The landing skids of a 110 kg spraying drone are bent tubes whose four upper ends must be fixed under the frame. One design is wanted for all four places, left and right, front and rear.

- Frame: a flat seat facing down, with four M4 threads at ±8 mm across the aircraft and ±27 mm along it.
- Leg: 25 mm tube. Its axis meets the seat 6 mm inboard of the thread pattern's centre and leans 8.5° outward going down.
- The tube ends 6 mm short of the seat, measured along its axis. It is drilled across the aircraft for an M4 bolt, 34 mm from the seat.
- Load: 640 N up the leg in a 2 g landing, and double that when only two pads touch.
- Mud, chemicals, washing.
- Dealers must be able to change a bent skid.
- 12,000 a year.

Landing load should go into the frame by contact and not through the bolt. So the socket is blind: the tube's end rests on a floor, about 4 mm thick at its thin side, directly under the seat. The M4 cross bolt only keeps the leg in and lets a dealer change it.

The loads are modest and the quantity is 12,000, so I die-cast it in A380 without heat treatment. The bore is finished to 25.2 mm and 44 mm deep, with a wall of about 3.6 to 4.3 mm. The long grip steadies the leg.

The lean is built into the top face, which is cast 8.5° off square to the bore. The flange is 30 × 68 mm and 6.5 mm thick. A 4.5 mm rib runs fore and aft beneath it and ties the flange's ends to the sleeve.

The part is symmetrical fore and aft, and turning it round serves the other side. It is painted.

The part in CadQuery (millimetres):

```python
"""Leg socket."""

import math
import cadquery as cq

CLEAR = {3: 3.4, 4: 4.5, 5: 5.5, 6: 6.6, 8: 8.4}
LEAD_IN = 0.5
CAST_WALL = 4
DRAFT = 1
CORE_DRAFT = 2
SKID_D = 25
SKID_LEAN = 8.5
LEG_INSET = 6
LEG_SCREWS = [(x, y) for x in (-8, 8) for y in (-27, 27)]
SOCKET_D, SOCKET_L, SOCKET_FLANGE, SOCKET_FLOOR, LEG_BOLT, SOCKET_RIB = 33, 50, (30, 68), 6, 34, (31, 28)
SOCKET_SEAT = 6.5
SOCKET_BORE = SKID_D + 0.2
BUTTON_HEAD = {3: 5.7, 4: 7.6, 5: 9.5, 6: 10.5, 8: 14}


def sin(degrees):
    return math.sin(math.radians(degrees))


def cos(degrees):
    return math.cos(math.radians(degrees))


def tan(degrees):
    return math.tan(math.radians(degrees))


def panel(width, height, radius):
    """A rounded rectangle of width, height and corner radius."""
    return cq.Sketch().rect(width, height).vertices().fillet(radius)


def tapered(sketch, depth, angle=DRAFT):
    """A prism that narrows downward from z = 0."""
    return cq.Workplane("XY").placeSketch(sketch).extrude(depth, taper=angle).mirror("XY")


SOCKET_TOP = cq.Plane(
    origin=(0, 0, 0),
    xDir=(cos(SKID_LEAN), 0, -sin(SKID_LEAN)),
    normal=(sin(SKID_LEAN), 0, cos(SKID_LEAN)),
)


def leg_socket_casting():
    """The leg runs down Z from the origin, where its axis meets the frame's seat. X points outboard, and the top face leans to lie flat under the seat."""
    r, (reach, drop) = SOCKET_D / 2 + (LEG_BOLT - BUTTON_HEAD[4] / 2) * tan(DRAFT), SOCKET_RIB

    gusset = (
        cq.Workplane("YZ")
        .polyline([
            (-reach - SOCKET_SEAT * tan(38), 0),
            (0, -SOCKET_SEAT - reach / tan(38)),
            (reach + SOCKET_SEAT * tan(38), 0),
        ])
        .close()
        .extrude(SOCKET_D, both=True)
    )
    rib = (
        tapered(panel(CAST_WALL + 0.5, 2 * reach, 2), drop)
        .translate((LEG_INSET - 1, 0, 0))
        .intersect(gusset)
    )

    below_flange = cq.Workplane(SOCKET_TOP).workplane(offset=-SOCKET_SEAT).rect(100, 100).extrude(-20)
    flange = (
        tapered(panel(*SOCKET_FLANGE, 6), 3 * SOCKET_SEAT, CORE_DRAFT)
        .translate((LEG_INSET - 2, 0, SOCKET_SEAT))
        .cut(below_flange)
    )

    foot = r - SOCKET_L * tan(DRAFT)
    barrel = (
        cq.Workplane("XZ")
        .polyline([
            (0, -SOCKET_L),
            (foot - 1, -SOCKET_L),
            (foot + sin(DRAFT), -SOCKET_L + cos(DRAFT)),
            (r + SOCKET_SEAT * tan(DRAFT), SOCKET_SEAT),
            (0, SOCKET_SEAT),
        ])
        .close()
        .revolve(360, (0, 0, 0), (0, 1, 0))
    )

    above_seat = cq.Workplane(SOCKET_TOP).rect(100, 100).extrude(20)
    return flange.union(barrel).union(rib).cut(above_seat)


bore = (
    cq.Workplane("XY", origin=(0, 0, -SOCKET_L))
    .circle(SOCKET_BORE / 2)
    .extrude(SOCKET_L - SOCKET_FLOOR)
)
leg_bolt = (
    cq.Workplane("YZ")
    .center(0, -LEG_BOLT)
    .circle(CLEAR[4] / 2)
    .extrude(SOCKET_D, both=True)
)
leg_screws = (
    cq.Workplane(SOCKET_TOP)
    .center(LEG_INSET, 0)
    .pushPoints(LEG_SCREWS)
    .circle(CLEAR[4] / 2)
    .extrude(-SOCKET_SEAT)
)

socket = (
    leg_socket_casting()
    .cut(bore)
    .faces("<Z")
    .edges(cq.selectors.RadiusNthSelector(0))
    .chamfer(LEAD_IN)
    .cut(leg_bolt)
    .cut(leg_screws)
)

result = socket
```
